- Upright that holds a band round the glass condenser of a rotary evaporator, so that the glass doesn't hang from its side arm alone.
- Datum: the top face of the bracket on which the rod stands.
- Bracket: 4 mm thick, with a 10.5 mm hole. Below it there is room for an M10 nut, 8.4 mm high.
- Band: its boss has a 12.2 mm cross hole and an M6 set screw. The boss is 22 mm high and its middle sits at 157.5 mm. The glass is made by hand, so this height must be adjustable.
- Load: at worst 24 N, centred 62 mm in front of the rod and about 195 mm up. Rod and glass lean up to 15 degrees sideways with the head.
- Wiped with solvent; frost may melt on it.
- 1,500 a year.

The band must slide to suit each piece of hand-made glass, so the rod is plain ground bar of 12 mm, without grooves or stops. The set screw holds the boss at any height. At 174 mm above the bracket, the rod stands 5.5 mm out of the boss.

The foot is turned down to 10 mm and threaded M10. The 1 mm step rests on the bracket, and the nut below pulls it tight. The foot is 18 mm long, enough for the bracket and the whole nut. The thread stops 3 mm short of the step, inside the bracket's thickness.

The thread's core is the weakest section, about 8.2 mm. The condenser bends it forward with 24 N x 62 mm = 1.5 N m and, at full lean, sideways with 6.2 N x 195 mm = 1.2 N m. Together that is 1.9 N m, and 1,900 / 53 mm3 = 36 MPa, far below what the steel stands.

Stainless 303 turns and threads cleanly and needs no coating, which the sliding boss would scrape off.

The model, in build123d:

```python
"""Support rod."""

import math
from build123d import *

STAY_D = 12
STAY_L = 174
STAY_FOOT = 18


def corners(points):
    """(x, y), (x, y, radius) for a rounded corner, (x, y, xm, ym) for an arc to here: as a chain of (end, arc's middle or None)."""
    chain = []
    for k, p in enumerate(points):
        here = Vector(*p[:2])
        if len(p) == 3:
            a, b = [(Vector(*q[:2]) - here).normalized() for q in (points[k - 1], points[(k + 1) % len(points)])]
            half = math.acos(a.dot(b)) / 2
            reach = p[2] / math.tan(half)
            chain += [(here + a * reach, None), (here + b * reach, here + (a + b).normalized() * (p[2] / math.sin(half) - p[2]))]
        else:
            chain.append((here, Vector(*p[2:]) if len(p) == 4 else None))
    return chain


def outline(points, plane=Plane.XY):
    chain = corners(points)
    edges = [Edge.make_line(a, b) if mid is None else Edge.make_three_point_arc(a, mid, b)
             for (a, _), (b, mid) in zip(chain[-1:] + chain, chain) if (a - b).length > 1e-6]
    face = Face(Wire(edges))
    return plane * (face if face.normal_at().Z > 0 else -face)


def half_section(points):
    """Half a section, (radius, z), ready to revolve."""
    return outline(points, Plane.XZ)


def closed(profile):
    return half_section([(0, profile[0][1]), *profile, (0, profile[-1][1])])


STAY = [(4, -STAY_FOOT), (5, 1 - STAY_FOOT), (5, 0), (STAY_D / 2, 0), (STAY_D / 2, STAY_L - 1), (STAY_D / 2 - 1, STAY_L)]

with BuildPart() as rod:
    revolve(closed(STAY))

result = rod.part
```
